This lever forms one jaw, half the pivot and one handle of a squeezed bone nibbler; 3,000 are needed a year, for steam at 134 °C. From the pivot, with x toward the handle, the opposing lever fills the far half of a 10 mm thick joint, turns 20° on a 15 mm pad, and carries a radial stop 2 mm wide and 2.1 mm high, 7.7 to 10.4 mm out, which moves from 22° to 42° above x as it opens; its oval rim, 8 mm wide, spans x = −42.5 to −26.5, with a 90° tooth on the nose and more at 2.5 mm pitch. A 7 mm journal enters 1 mm, followed by an M5 × 0.5 thread; a leaf spring 7 mm wide seats at (141, −17.2), tilted 7°, under an M2.5 screw reaching 3 mm in; the hand presses with up to 474 N at x = 112.

The jaw must hold an edge and the handle must survive 474 N, so the lever is 420 stainless, hardened to about 50 HRC. It is drop forged with 5° of draft, because a bowed lever cut from plate wastes most of the steel; joint, cup and teeth are then milled.

At the tips 474 N becomes 474 × 112/42.5 = 1,250 N. The throat is 8.5 × 5.5 mm at x = −20, which gives 656 MPa before allowing for its rounded back.

Nine gullets, one on the nose, nest with the opposing teeth. The rim falls away from the nose by 0.3°, so the tips meet first and the heel closes as the jaws spring.

The lap leaves a 15 mm pad standing 0.25 mm proud, for grinding. A pocket 2.4 mm deep from the pad's face clears the stop by 0.3 mm, and its radial wall halts it at 42°. The spring lies in a 7.2 mm groove, so it cannot swivel. The blind screw hole is 4.4 mm deep and leaves about 1.6 mm of handle behind it.

The model, in CadQuery:

```python
"""Box lever."""

import cadquery as cq
from math import cos, pi, radians, sin, sqrt, tan

SWING = 20
DRAFT = 5  # from the forging's parting at z = 0
JAW_T, NECK_T, JOINT_T, GRIP_T = 8, 8.5, 10, 10  # thicknesses
TIP_X, NOSE_R = -42.5, 6.5
JAW_L, JAW_RISE, JAW_EDGE = 11, 4.5, 3.9  # length, slope and edge radius of the jaw's back
NECK_X, NECK_H, NECK_EDGE = -19.5, 7.8, 3  # halfway along the hollow step from jaw to joint
JOINT_X, JOINT_H, SHANK_H, JOINT_EDGE = 15, 8, 8.5, 1.5  # the joint is a little higher at the shank
ROOT_GAP, SHANK_X = 1, 32  # jaw and shank are cut back from the bite plane, so that only the rims meet
HANDLE = [  # x, inner face, back, thickness, radius of the back's edges
    (JOINT_X, 4.5, -SHANK_H, JOINT_T, JOINT_EDGE),
    (28, 0, -9.5, 9.5, 3),
    (42, -3.5, -12, 9, 3.5),
    (56, -7, -15.5, 9, 4),
    (70, -10.5, -19, 9, 4),
    (84, -14, -22, 9.5, 4.5),
    (98, -17, -24, GRIP_T, 4.5),
    (112, -18.5, -25, GRIP_T, 4.5),
    (126, -18.5, -25, GRIP_T, 4.5),
    (140, -16.5, -23.5, GRIP_T, 4.5),
    (150, -15, -21.5, 9.5, 4),
    (157, -15, -19.5, 8, 3),
    (161, -15, -18, 5.5, 2),
    (162.5, -15.5, -16.5, 2.5, 0.5)]
FLUTES, FLUTE_X, FLUTE_PITCH = 11, 93, 4.4
FLUTE_R, FLUTE_DEPTH = 2.5, 1
PAST = 11  # cuts end here, clear of the head
RIM_R, LAND = JAW_T / 2, 0.1  # under the grip the rims meet all round on this land
JAW_SET = 0.3  # degrees that the rim falls away from the nose: the tips meet first, the heel as the jaws spring
TEETH, TOOTH_PITCH = 4, 2.5  # on each side, along the rim
TOOTH_RISE = TOOTH_PITCH / 4  # the points of the 90 degree teeth stand so far past the bite plane
CUP_X, PLAIN_X, HEEL_X = TIP_X + RIM_R, -33, -30.5  # centres of the cup: nose, start of the plain rim, heel
LAST_X = CUP_X + TEETH * TOOTH_PITCH - RIM_R * pi / 2  # the last gullet, where the opposing lever's last tooth lies
CUPS = [(CUP_X, PLAIN_X, -TOOTH_RISE), (PLAIN_X, HEEL_X, 0)]  # from, to, and where the bevel meets the land
CUP_R, BEVEL = 3, 30  # floor and wall of the cup
GULLET_SLOPE, GULLET_L = 30, 1.5  # behind the land each gullet falls into the cup, so its flanks cut
HEEL_DROP = 0.4  # behind the cup the jaw stands back
THROAT_X, THROAT_R, THROAT_DEPTH = -20, 10, 2.3
JOINT_R, SEAM = 12.5, 0.3  # the ends of each half and the shoulders that face them are arcs about the pivot
CORNER_R, SHOULDER_R = 2.5, 0.5  # a cutter's radius where the lap leaves jaw and shank, and the corner facing it
ROOT_R = 1.5  # at the foot of the shoulders and of the tongue
EDGE_BREAK, BREAK_FROM = 0.4, 5  # from this angle on, the ends of the lap are chamfered to clear that radius
PAD_R, RELIEF = 7.5, 0.25  # the levers run on a ground pad; round it they stand apart and rinse clean
TONGUE_ANGLE, TONGUE_W, TONGUE_H = 22, 2, 2.1  # the opening stop: a radial tongue on the opposing lever's rear shoulder
TONGUE_NOSE, TONGUE_FOOT = 7.7, 10.4  # radii between which it stands free
BOX_PLAY = 0.3  # round the tongue in the box, this lever's pocket
PIN_THREAD = 5
BORE = 7
SPIGOT = 1
SCREW_AT, SEAT_ANGLE = (141, -17.2), 7
SEAT_FRONT, SEAT_R = 12, 90
SEAT_PLAY = 0.2  # the leaf lies in a shallow groove and cannot swivel
SEAT = cq.Plane(
    origin=(SCREW_AT[0], SCREW_AT[1], 0),
    xDir=(cos(radians(SEAT_ANGLE)), sin(radians(SEAT_ANGLE)), 0),
    normal=(0, 0, 1))
LEAF_W = 7
THREAD = 2.5
HOLE_DEPTH = 4.4


def polar(length, angle):
    return cq.Vector(length * cos(radians(angle)), length * sin(radians(angle)), 0)


def bite(cutter):
    """Turn a cutter about the tip, by the set of the jaw."""
    return cutter.rotate((TIP_X, 0, 0), (TIP_X, 0, 1), JAW_SET)


def section(x, y0, y1, thick, r0, r1):
    """A forged section across x: drafted from the parting, with edge radii r0 at y0 and r1 at y1."""
    z = thick / 2
    lean = z * tan(radians(DRAFT))
    points = [(y0, 0), (y0 + lean, -z), (y1 - lean, -z), (y1, 0), (y1 - lean, z), (y0 + lean, z)]
    outline = cq.Face.makeFromWires(cq.Wire.makePolygon([cq.Vector(a, b, 0) for a, b in points], close=True))
    for y, r in ((y0 + lean, r0), (y1 - lean, r1)):
        outline = outline.fillet2D(r, [v for v in outline.Vertices() if abs(v.X - y) < 1e-6])
    return outline.moved(cq.Plane.named("YZ", (x, 0, 0)).location)


def loft(sections, ruled=False):
    return cq.Solid.makeLoft([s.outerWire() for s in sections], ruled)


def lever_body():
    """The outer form of a lever: nose, jaw, neck and joint at the full height of the shut head, then the handle."""
    nose_x = TIP_X + NOSE_R
    nose = cq.Location((nose_x, 0, 0), (0, 0, 1), JAW_RISE)
    jaw = [section(x, -NOSE_R, NOSE_R, JAW_T, JAW_EDGE, JAW_EDGE).moved(nose) for x in (0, JAW_L)]
    neck = section(NECK_X, -NOSE_R, NECK_H, NECK_T, NECK_EDGE, NECK_EDGE)
    joint = [section(x, -h, h, JOINT_T, JOINT_EDGE, JOINT_EDGE) for x, h in ((-JOINT_X, JOINT_H), (JOINT_X, SHANK_H))]
    upper = cq.Solid.makeBox(2 * NOSE_R, 2 * NOSE_R, 2 * JAW_T, cq.Vector(TIP_X, 0, -JAW_T))
    half = jaw[0].intersect(upper).Faces()[0]
    return (
        cq.Workplane(obj=cq.Solid.revolve(half, 180, cq.Vector(nose_x, 0, 0), cq.Vector(nose_x, 0, 1)))
        .union(cq.Solid.extrudeLinear(jaw[0], polar(JAW_L, JAW_RISE)))
        .union(loft([jaw[1], neck, joint[0]]))
        .union(loft(joint, ruled=True))
        .union(loft([section(x, back, inner, thick, r, r / 4) for x, inner, back, thick, r in HANDLE]))
    )


def gullets(count):
    """Planes across the gullets, each with its origin at the root, on the rim's outside, and its normal pointing in."""
    planes = []
    for k in range(count):
        along = (k - (count - 1) / 2) * TOOTH_PITCH
        turn = max(-pi / 2, min(pi / 2, along / RIM_R))
        inward = cq.Vector(cos(turn), 0, -sin(turn))
        root = cq.Vector(CUP_X + abs(along - turn * RIM_R), TOOTH_RISE, 0) - inward * RIM_R
        planes.append(cq.Plane(origin=root, xDir=cq.Vector(0, 1, 0).cross(inward), normal=inward))
    return planes


BOX_GULLETS = gullets(2 * TEETH + 1)


def flute_centres():
    """Evenly spaced along the back of the handle."""
    back = cq.Edge.makeSpline([cq.Vector(x, y, 0) for x, _, y, _, _ in HANDLE[:-3]])
    length = back.Length()
    start = 0.5
    for _ in range(20):  # closes in on FLUTE_X
        start += (FLUTE_X - back.positionAt(start).x) / length
    centres = []
    for k in range(FLUTES):
        t = start + k * FLUTE_PITCH / length
        point, tangent = back.positionAt(t), back.tangentAt(t)
        out = FLUTE_R - FLUTE_DEPTH
        centres.append((point.x + tangent.y * out, point.y - tangent.x * out))
    return centres


def cup_centre(edge_y):
    """The depth of the centre of the cup's round floor, for a bevel that meets the land at edge_y."""
    return edge_y + (RIM_R - LAND - CUP_R / cos(radians(BEVEL))) / tan(radians(BEVEL))


def cup(start, end, edge_y):
    """The hollow of a jaw: a round floor that runs into the bevel of the rim."""
    centre = cq.Vector(0, cup_centre(edge_y), 0)
    floor_end = centre + polar(CUP_R, 180 - BEVEL)
    bevel_end = floor_end + polar(CUP_R, 270 - BEVEL)

    def half(plane, x):
        return (
            cq.Workplane(plane, origin=(x, 0, 0))
            .moveTo(0, centre.y + CUP_R)
            .threePointArc(centre + polar(CUP_R, 135 - BEVEL / 2), floor_end)
            .lineTo(bevel_end.x, bevel_end.y)
            .lineTo(0, bevel_end.y)
            .close()
        )

    hollow = half("ZY", start).extrude(start - end).mirror("XY", union=True)
    for x in (start, end):
        hollow = hollow.union(half("XY", x).revolve(360, (0, 0, 0), (0, 1, 0)))
    return hollow


def gullet():
    """What is cut away between two teeth: level across the land, then falling into the cup."""
    points = [(0, 0), (-GULLET_L, -GULLET_L), (GULLET_L, -GULLET_L)]
    vee = cq.Face.makeFromWires(cq.Wire.makePolygon([cq.Vector(x, y, LAND) for x, y in points], close=True))
    fall = cq.Vector(0, sin(radians(GULLET_SLOPE)), cos(radians(GULLET_SLOPE))) * GULLET_L
    level = cq.Solid.extrudeLinear(vee, cq.Vector(0, 0, -1))
    return level.fuse(cq.Solid.extrudeLinear(vee, fall)).clean()


def inner_corner(edge):
    centre = edge.Center()
    return abs(centre.y) < 2 * ROOT_GAP and abs(centre.x) < JOINT_X


def room(length):
    """Where the other lever's shank lies or, turned half round, its jaw."""
    return (
        cq.Workplane(origin=(0, 0, -GRIP_T))
        .moveTo(sqrt(JOINT_R**2 - PAST**2), PAST)
        .threePointArc(polar(JOINT_R, 30), (sqrt(JOINT_R**2 - ROOT_GAP**2), -ROOT_GAP))
        .lineTo(length, -ROOT_GAP)
        .lineTo(length, PAST)
        .close()
        .extrude(2 * GRIP_T)
        .edges("|Z").filter(inner_corner).fillet(CORNER_R)
    )


def lap():
    """The half that is cut away for the other lever."""
    r = JOINT_R + SEAM
    x = sqrt(r**2 - ROOT_GAP**2)
    return (
        cq.Workplane(origin=(0, 0, RELIEF))
        .moveTo(THROAT_X, ROOT_GAP)
        .lineTo(-x, ROOT_GAP)
        .threePointArc(polar(r, 135), (0, r))
        .lineTo(SHANK_X, r)
        .lineTo(SHANK_X, -ROOT_GAP)
        .lineTo(x, -ROOT_GAP)
        .threePointArc(polar(r, -45), (0, -r))
        .lineTo(THROAT_X, -r)
        .close()
        .extrude(-JOINT_T)
        .edges("|Z").filter(inner_corner).fillet(SHOULDER_R)
        .faces(">Z").edges().fillet(ROOT_R)
    )


def edge_break():
    """What a chamfer mill takes off one end of the lap."""
    mill = (
        cq.Solid.makeCone(1, 0, 1)
        .rotate(cq.Vector(0, 0, 0), cq.Vector(0, 0, 1), 90)
        .moved(cq.Location((JOINT_R + EDGE_BREAK, 0, RELIEF + 2 * EDGE_BREAK - 1)))
    )
    return (
        cq.Workplane("XZ", origin=(JOINT_R, 0, RELIEF + EDGE_BREAK))
        .polyline([(EDGE_BREAK, EDGE_BREAK), (-1, -1), (1 + 2 * EDGE_BREAK, -1)])
        .close()
        .revolve(45, (-JOINT_R, 0, 0), (-JOINT_R, 1, 0))
        .union(mill)
        .rotate((0, 0, 0), (0, 0, 1), BREAK_FROM)
    )


def lever(teeth):
    """What both levers have: throat, lap, flutes, spring seat, cup and teeth."""
    throat_w = sqrt(THROAT_R**2 - (THROAT_R - THROAT_DEPTH)**2)
    throat = (
        cq.Workplane(origin=(0, 0, -GRIP_T))
        .moveTo(THROAT_X - throat_w, 0)
        .threePointArc((THROAT_X, THROAT_DEPTH), (THROAT_X + throat_w, 0))
        .close()
        .extrude(2 * GRIP_T)
    )
    under_jaw = (
        cq.Workplane(origin=(0, 0, -GRIP_T))
        .polyline([(TIP_X - 1, -PAST), (THROAT_X, -PAST), (THROAT_X, 0), (LAST_X + TOOTH_RISE, 0),
                   (LAST_X, -TOOTH_RISE), (TIP_X - 1, -TOOTH_RISE)])
        .close()
        .extrude(2 * GRIP_T)
    )
    flutes = cq.Workplane().pushPoints(flute_centres()).cylinder(2 * GRIP_T, FLUTE_R, combine=False)
    part = (
        lever_body()
        .cut(throat)
        .cut(bite(under_jaw))
        .cut(room(-THROAT_X).rotate((0, 0, 0), (0, 0, 1), 180))
        .cut(room(SHANK_X))
        .cut(flutes)
        .cut(cq.Workplane(SEAT).moveTo(-SEAT_FRONT, SEAT_R).cylinder(2 * GRIP_T, SEAT_R))
        .cut(lap())
        .cut(edge_break())
        .cut(edge_break().rotate((0, 0, 0), (0, 0, 1), 180))
        .union(cq.Workplane().circle(PAD_R).extrude(2 * RELIEF))
    )

    groove = (
        cq.Workplane(SEAT)
        .moveTo(-SEAT_FRONT, 0)
        .box(40, 2, LEAF_W + SEAT_PLAY, centered=(False, False, True))
    )
    screw = cq.Workplane(SEAT).transformed(rotate=(90, 0, 0)).circle(THREAD / 2).extrude(HOLE_DEPTH)
    part = part.cut(groove).cut(screw)

    heel_l = THROAT_X - HEEL_X
    heel = (
        cq.Workplane("XZ", origin=(HEEL_X, 0, 0))
        .moveTo(0, -RIM_R)
        .threePointArc((RIM_R, 0), (0, RIM_R))
        .lineTo(0, JOINT_T / 2)
        .lineTo(heel_l, JOINT_T / 2)
        .lineTo(heel_l, -JOINT_T / 2)
        .lineTo(0, -JOINT_T / 2)
        .close()
        .extrude(-HEEL_DROP)
    )
    part = part.cut(bite(heel))
    for sizes in CUPS:
        part = part.cut(bite(cup(*sizes)))
    cutter = gullet()
    return part.cut(bite(cq.Workplane().newObject([cutter.moved(plane.location) for plane in teeth])))


def box_corners():
    """Round the pocket that the tongue swings in. The wall that it meets when the levers are open is radial."""
    inner, side = TONGUE_NOSE - 2 * BOX_PLAY, TONGUE_W / 2
    rear = [polar(x, TONGUE_ANGLE) + polar(-side - play, TONGUE_ANGLE + 90)
            for x, play in ((JOINT_X, ROOT_R + 2 * BOX_PLAY), (inner, BOX_PLAY))]
    stop = [polar(x, TONGUE_ANGLE + SWING) + polar(side, TONGUE_ANGLE + SWING + 90) for x in (inner, TONGUE_FOOT)]
    return [(p.x, p.y) for p in rear + stop] + [(stop[-1].x, PAST), (JOINT_X, PAST)]


box = (
    cq.Workplane()
    .polyline(box_corners())
    .close()
    .extrude(TONGUE_H + BOX_PLAY)
    .edges("|Z").filter(lambda e: e.Center().Length < TONGUE_NOSE).fillet(ROOT_R)
)

result = (
    lever(BOX_GULLETS)
    .cut(box)
    .cut(cq.Workplane().circle(PIN_THREAD / 2).extrude(JOINT_T))
    .cut(cq.Workplane().circle(BORE / 2).extrude(SPIGOT))
)
```
